A carpet sweeper's brush throws grit forward into a tray that the cleaner pulls out downward, with one hand and no tools. Design the tray; 3,000 a year.

Datum: brush axis for y (rearward), floor for z, in mm.

- Housing round it: 376 wide inside, front wall at y -115. Its lower rim slopes up toward the front at 12°, 4.7 above a line that starts at y -37, z 6. Nothing may hang below that line, since door sills strike here.
- A foam seal, 4 thick and 4.1 wide, goes between rim and tray and needs a squeeze of a third. That takes 25 N; a full tray weighs 5 N.
- The roof, z 75 to 78, has 15 holes at (±100, -78) and (±48, -78). A steel sheet lies on it. A suction port of 32 opens through both at (0, -75).
- Grit arrives over a lip at y -47, z 24 to 26.
- Two fins hang from the roof to z 57, at x ±60, y -52 to -38.
- The sole plate starts behind the tray at y -38.5. Its posts stand beside the tray's rear corners, from x ±191.8 outward.

It must not fit back to front.

The underside has to be the 12° slope itself, so that a sill lifts the head instead of catching the tray. The floor is a 2 mm sheet along that slope. It runs out past the walls into a flange, which leaves 2.7 mm for the 4 mm seal.

Four hollow posts rise through the holes in the roof. Each carries a 10 × 3 mm magnet that meets the steel sheet. At about 12 N each they give 48 N, against the 30 N of seal and load, and there is no latch to clog.

The rear wall is cut away above z 23, just under the lip, so grit falls in. The fins pass only through that open side, so a reversed tray won't go home.

Pockets of 36 × 18 mm, 14 to 20 mm deep, let fingers pinch it from below. One pair lies in the middle, at x 0, y -66 and -92, for one hand. Two more, at x ±143, serve two hands, but are too far apart for one: held by one of these pairs, a full tray hangs 143 mm off its middle, twists in the fingers with 0.7 N m and spills. The middle pockets rise to z 34 inside the tray, which leaves 41 mm for the air under the suction port. ABS is moulded with all walls, posts and pockets drafted.

The model, in build123d:

```python
"""Hopper. Its floor runs out into a flange, which the magnets and the suction press on the seal."""

import math
from build123d import *

ADD = Mode.ADD
CUT = Mode.SUBTRACT
UP = (0, 0, 1)
DOWN = (0, 0, -1)
FRONT = (0, -1, 0)
BOTH = (1, -1)


def sin(degrees):
    return math.sin(math.radians(degrees))


def cos(degrees):
    return math.cos(math.radians(degrees))


def tan(degrees):
    return math.tan(math.radians(degrees))


def pairs(*points):
    """Each point and its twin across the middle."""
    return [(s * p[0], *p[1:]) for p in points for s in BOTH]


def corners(w, l, x=0, y=0):
    return [(x + i * w / 2, y + j * l / 2) for i in BOTH for j in BOTH]


DRAFT = 1
ROOT = 0.5
MAGNET_D, MAGNET_H = 10, 3
END_PLAY = 0.4
SOLE_Z = 6
HOOD_HALF = 191
HOOD_TOP = 78
SOLE_Y = (-38.5, 57.5)
TROUGH_TOP = 26
TROUGH_WALL = 2
HOPPER_Y = -79
HOPPER_POSTS = pairs((100, -78), (48, -78))
HOPPER_FLOOR = (-119.5, SOLE_Y[0] - END_PLAY)
HOPPER_TOP, HOPPER_SIZE, HOPPER_WALL, HOPPER_RIM, HOPPER_LEAN = HOOD_TOP - 6, (371, 68), 2, 1.4, 0.55
RAMP_Y, RAMP_ANGLE = -37, 12  # door sills meet the hopper's sloping floor


def facing(point, way, across=None):
    return Plane(origin=point, z_dir=way, x_dir=across or ((0, 1, 0) if abs(Vector(way).X) > 0.99 else (1, 0, 0)))


def level(z, x=0, y=0, way=UP):
    return facing((x, y, z), way)


def levels(z, points, way=UP):
    return [level(z, x, y, way) for x, y in points]


def station(y, x=0, z=0, way=FRONT):
    return facing((x, y, z), way)


def each(planes):
    return planes if isinstance(planes, list) else [planes]


RAMP = facing((0, RAMP_Y, SOLE_Z), (0, sin(RAMP_ANGLE), cos(RAMP_ANGLE)))


def outline(plane, points):
    """A polygon; a third number rounds its corner."""
    with BuildSketch(plane, mode=Mode.PRIVATE) as sketch:
        turn = sum(a[0] * b[1] - a[1] * b[0] for a, b in zip(points, [*points[1:], points[0]]))
        Polygon(*[p[:2] for p in (points if turn > 0 else points[::-1])], align=None)
        for u, v, radius in (p for p in points if len(p) > 2 and p[2] > 0):
            fillet(sketch.vertices().sort_by_distance((u, v, 0))[0], radius)
    return sketch.sketch


def mirrored(points):
    return [*points, *[(-p[0], *p[1:]) for p in points[::-1]]]


def rounded(plane, w, l, r):
    with BuildSketch(plane, mode=Mode.PRIVATE) as sketch:
        if r <= 0:
            Rectangle(w, l)
        elif 2 * r >= min(w, l) - 1e-6:
            SlotOverall(max(w, l), min(w, l), rotation=90 * (l > w))
        else:
            RectangleRounded(w, l, r)
    return sketch.sketch


def softened(solid, blends):
    """An upright solid with the rims of its foot and its head rounded."""
    for end, radius in zip((0, -1), blends):
        if radius:
            solid = solid.fillet(radius, solid.faces().sort_by(Axis.Z)[end].edges())
    return solid


def feet_on(part, plane):
    """The edges where walls and bosses stand on the part's faces in that plane."""
    floors = [face for face in part.faces().filter_by(plane) if abs(plane.to_local_coords(face.center()).Z) < 0.01]
    walls = [face for face in part.faces() if plane.to_local_coords(face.center()).Z > 0.1]
    rims = {edge for floor in floors for edge in floor.edges()}
    return [edge for wall in walls for edge in wall.edges() if edge in rims]


def pad(planes, w, l, r, h, draft=0, mode=ADD, blends=()):
    """A rounded rectangle raised from each plane; it narrows by the draft, and blends round its foot and its head."""
    less = h * tan(draft)
    foot, head = rounded(Plane.XY, w, l, r), rounded(Plane.XY.offset(h), w - 2 * less, l - 2 * less, r and r - less)
    solid = Solid.make_loft([foot.wire(), head.wire()], True) if draft else Solid.extrude(foot.face(), (0, 0, h))
    add([softened(solid, blends).moved(p.location) for p in each(planes)], mode=mode)


def peg(planes, d, h, draft=0, mode=ADD):
    """A round boss raised from each plane; it narrows by the draft."""
    add([Solid.make_cone(d / 2, d / 2 - h * tan(draft), h, p) if draft else Solid.make_cylinder(d / 2, h, p) for p in each(planes)], mode=mode)


def bore(planes, d, depth, draft=0):
    peg(planes, d, depth, draft, CUT)


def turned(profile, plane=Plane.XY, mode=ADD):
    """A profile of (radius, height) revolved about the plane's normal."""
    revolve(outline(Plane(origin=plane.origin, x_dir=plane.x_dir, z_dir=-plane.y_dir), profile), Axis(plane.origin, plane.z_dir), mode=mode)


# Finger pockets: a pair near each end, and one in the middle for one hand
HOPPER_POCKETS = corners(286, 26, 0, HOPPER_Y) + [(0, HOPPER_Y + k * 13) for k in BOTH]
POCKET, POST_BORE, POST_TAPER = (36, 18, 6, 26), 10.5, 4

(w, l), wall, rim, seat, (front, rear) = HOPPER_SIZE, HOPPER_WALL, HOPPER_RIM, HOOD_TOP - MAGNET_H, HOPPER_FLOOR
top, root = level(HOPPER_TOP, 0, HOPPER_Y, DOWN), ROOT * HOPPER_WALL
with BuildPart() as part:
    pad(top, w, l, 4, HOPPER_TOP - SOLE_Z, -HOPPER_LEAN)
    pad(top, w - 2 * rim, l - 2 * rim, 4 - rim, HOPPER_TOP - SOLE_Z, HOPPER_LEAN, CUT)
    extrude(outline(station(HOPPER_Y + l / 2), mirrored([(w / 2 - 12, TROUGH_TOP - TROUGH_WALL - 0.8, 3), (w / 2 - 8, HOPPER_TOP + 1)])), 6, both=True, mode=CUT)
    # Finger pockets to pinch from below, and hollow posts that carry the magnets
    pad(levels(SOLE_Z + 1, HOPPER_POCKETS), POCKET[0] + 2 * wall, POCKET[1] + 2 * wall, POCKET[2] + wall, POCKET[3] + wall - 1, DRAFT, blends=(0, root + wall))
    peg(levels(seat + 2, HOPPER_POSTS, DOWN), 14, seat + 1 - SOLE_Z, -POST_TAPER)
    split(bisect_by=RAMP.offset(wall / 2), keep=Keep.TOP)
    with BuildPart():
        pad(level(SOLE_Z, 0, (front + rear) / 2), 2 * (HOOD_HALF + END_PLAY), rear - front, 1, TROUGH_TOP)
        split(bisect_by=RAMP, keep=Keep.TOP)
        split(bisect_by=RAMP.offset(wall), keep=Keep.BOTTOM)
    fillet(feet_on(part, RAMP.offset(wall)), root)
    pad(levels(SOLE_Z, HOPPER_POCKETS), *POCKET, DRAFT, CUT, (0, root))
    for post in levels(seat - wall, HOPPER_POSTS, DOWN):
        turned([(0, 0), (POST_BORE / 2, 0, root), (POST_BORE / 2 + seat * tan(POST_TAPER), seat), (0, seat)], post, CUT)
    fillet([edge for mouth in part.faces().filter_by(RAMP).sort_by(SortBy.AREA)[-1].inner_wires() for edge in mouth.edges()], root + wall)
    bore(levels(seat, HOPPER_POSTS), MAGNET_D + 0.1, MAGNET_H)

result = part.part
```
